A hinged leg on an outdoor rocking chair swings through 186° in a steel fork, and it must stay free after the fork's M8 bolt is tightened hard. Your part goes round that bolt, between the fork's cheeks.

The cheeks are 28.5 mm apart as formed and 28.34 mm after painting; the nut can draw them in. The leg carries two flanged polymer bearings with a 12 mm bore, whose outer flange faces are 27.4 mm apart. They turn on your part. The worst load across the joint is 2,700 N, with the leg at rest. Expect rain and grit. One per chair, 10,000 a year.

The nut has to clamp something other than the leg, so this is a plain steel spacer that the cheeks grip end to end.

Its length must lie between the bearings' 27.4 mm and the painted fork's 28.34. At 28 mm it slips into the fork, the nut closes the last 0.34 mm, and the leg keeps 0.6 mm of end play, of which its own paint can take 0.16.

The outside is 11.9 mm, 0.1 under the bearings' bore, so that they turn freely. The 8.3 mm bore passes the M8 bolt and leaves a 1.8 mm wall. Spread over both 12 mm long bearings, 2,700 N is 2,700 / (2 × 12 × 12) = 9.4 MPa.

Cold-formed C10C steel suits a short ring at this volume. Zinc plating adds only about 8 µm, where paint would use up the play.

CAD program (FreeCAD, mm):

```python
"""Pivot sleeve."""

import FreeCAD as App
import Part
from FreeCAD import Vector

PIVOT_HOLE = 8.3
STACK_W = 28
PLAIN_BORE = 12
PIVOT_PLAY = 0.1  # the bearings turn on a sleeve, which the bolt clamps between the cheeks

outer = PLAIN_BORE - PIVOT_PLAY
inner = PIVOT_HOLE
length = STACK_W

result = Part.makeCylinder(outer / 2, length).cut(Part.makeCylinder(inner / 2, length))
Part.show(result)
```
